A truck's rear axle rocks about one degree each way on a fixed 50 mm pin. We need the piece that joins the welded axle to the pin's two bushes.

The bushes are flanged bronze, 60 mm outside and 45 long, with flanges 75 across and 5 thick. One is pressed in from each end. The beams that hold the pin have their inner faces 178.4 apart; a 1 mm shim goes between each beam and flange, and about 0.4 of end play should remain in all.

The axle has two upright webs of 20 mm plate, whose outer faces are 130 apart, centred between the beams. They reach 75 above and 75 below the pin's axis, and their holes will be cut to suit your piece. It carries up to 30 kN downward, in a dry hall. Quantity: 20 a year.

The boss is a plain tube of S355, turned from bar, because that steel welds readily to the webs. Its bore is turned to 58, and finished to 60 for the bushes after welding. The length follows from the gap: 178.4 less two flanges, two shims and 0.4 of play is 166.

I choose 90 outside. That leaves a wall of 15 around the pressed bushes and 30 mm of web above and below the hole. The tube stands out 18 beyond each web, which gives room for a fillet weld all round on the outside. These welds lie over the bushes' seats and pull the bore out of round by more than a press fit allows, so a tube turned to 60 at once would not take its bushes properly. The 58 leaves 1 mm a side to clean up: bore it through to 60 H7, with its chamfers, in one setting after the boss is welded to the webs.

Pressure on the bushes is low: 30,000 N / (2 x 45 x 50) = 6.7 MPa. Between them 76 mm of the bore stays empty. The ends have 1 mm chamfers. Those of the bore vanish as it is opened to 60, and the new ones, also 1 mm, lead the bushes in.

CAD program (CadQuery, mm):

```python
"""Axle boss."""

import cadquery as cq

BOSS_HALF = 83
BOSS_BORE = 58  # as turned; bored to 60 H7, with new chamfers, once the boss is welded to the webs
BOSS_OUTSIDE = 90
EDGE = 1

result = (
    cq.Workplane("XY")
    .workplane(offset=-BOSS_HALF)
    .circle(BOSS_OUTSIDE / 2)
    .circle(BOSS_BORE / 2)
    .extrude(2 * BOSS_HALF)
    # broken edges, inside and outside at both ends
    .faces("<Z or >Z")
    .edges()
    .chamfer(EDGE)
)
```
